The crank of a hedge cutter runs in two ball bearings of its own, and your part holds them true to the motor. Datum: the motor's face, on its axis; x points along the push rod.

- Mounting plate from z = 0 to 3. Through it comes the motor's boss, 19 mm diameter, to z = 5.
- Four motor screw heads, 5.7 mm, to z = 4.65, on a 28 mm circle at 45°.
- Bearings 25 x 37 x 7, side by side from z = 5.5 to 19.5.
- M4 studs in the plate at (−14, ±24.5) and (60, ±19).
- Push rod: 10 mm, axis at z = 16, its end comes to x = 27. Its guide block starts at x = 68.
- A cover, 24.6 mm wide inside, comes down over the part beside the rod.

A jam puts 970 N on the crank: 2.2 kN on the front bearing, 1.3 kN back on the rear. The crank must come out with its bearings, leaving the motor's screws free. 40 a year.

Alignment decides the shape: the pilot, 19.05 mm, and the bearing seat, 36.98 mm, are bored in one set-up, so the crank follows the motor's boss and not the plate's holes. I mill it from 6061-T6 flat bar.

The ring is 43 mm outside, which leaves 3 mm round the bearings. The seat grips them by 0.02. The floor has four 6.5 mm pockets that clear the motor's screw heads.

A neck, 24 mm wide, runs along the rod to x = 65. It leads the jam force into the plate and stiffens it nearly to the guide block. Its 17 mm channel leaves 3.5 mm on each side of the push rod.

Four ears, 3 mm thick, fit over the studs. With cover, connecting rod and the ears' nuts off, housing, bearings and crank lift away together and the motor's screws are bare.

CAD program (OpenSCAD, mm):

```openscad
/* Crank housing. Leads the blade's force from the crank into the plate, and stiffens that as far as the guide block; z = 0 is the motor's face.
It comes off its four studs with crank and bearings in it, and bares the motor's screws. */

$fn = 96;
eps = 0.01;

CLEAR_4 = 4.5;  // clearance hole
BEARING_D = 37;
BEARING_W = 7;
BEARING_GRIP = 0.02;
SHEET = 3;
PLANET_RING = 28;
PLANET_HOLES = [for (a = [45, 135, 225, 315]) PLANET_RING / 2 * [cos(a), sin(a)]];
BOSS_D = 19;
BOSS_H = 5;
// centred on the motor's boss; pockets clear the motor's screws
HOUSING_D = 43;
HOUSING_PILOT = BOSS_D + 0.05;
HOUSING_RELIEF = 35;
HOUSING_POCKET = 6.5;
HOUSING_NECK = 24;
HOUSING_CHANNEL = 17;
HOUSING_BLEND = 6.5;
HOUSING_EAR = 10;
HOUSING_STUDS = [[-14, -24.5], [-14, 24.5], [60, -19], [60, 19]];  // from the crank's axis
HOUSING_END = HOUSING_STUDS[3][0] + HOUSING_EAR / 2;
CHANNEL_X = (HOUSING_D + HOUSING_CHANNEL) / 2 + 0.5;
REAR_Y = BOSS_H + 0.5;  // the crank's two bearings lie side by side
FRONT_Y = REAR_Y + BEARING_W;
HOUSING_TOP = FRONT_Y + BEARING_W;

seat = (BEARING_D - BEARING_GRIP) / 2;
pilot = HOUSING_PILOT / 2;

module slot(a, b, d) {
    hull()
        for (p = [a, b])
            translate(p) circle(d = d);
}

// The ring round the bearings and the neck along the push rod.
module housing_plan(ears = false) {
    offset(r = -HOUSING_BLEND) offset(delta = HOUSING_BLEND) {
        circle(d = HOUSING_D);
        translate([0, -HOUSING_NECK / 2]) square([HOUSING_END, HOUSING_NECK]);
        if (ears)
            for (p = HOUSING_STUDS)
                slot([max(p[0], 0), 0], p, HOUSING_EAR);
    }
}

// Pilot for the motor's boss, relief and bearing seat.
module bore() {
    rotate_extrude()
        polygon([
            [0, SHEET - eps], [pilot + 0.3, SHEET - eps], [pilot + 0.3, SHEET],
            [pilot, SHEET + 0.3], [pilot, BOSS_H],
            [HOUSING_RELIEF / 2, BOSS_H], [HOUSING_RELIEF / 2, REAR_Y],
            [seat, REAR_Y], [seat, HOUSING_TOP - 0.5],
            [seat + 0.5, HOUSING_TOP], [seat + 0.5, HOUSING_TOP + eps], [0, HOUSING_TOP + eps]
        ]);
}

difference() {
    translate([0, 0, SHEET]) {
        linear_extrude(HOUSING_TOP - SHEET) housing_plan();
        linear_extrude(SHEET) housing_plan(ears = true);
    }
    bore();
    linear_extrude(HOUSING_TOP + eps) {
        slot([HOUSING_END + 1, 0], [CHANNEL_X, 0], HOUSING_CHANNEL);
        for (p = PLANET_HOLES)
            translate(p) circle(d = HOUSING_POCKET);
        for (p = HOUSING_STUDS)
            translate(p) circle(d = CLEAR_4);
    }
}
```
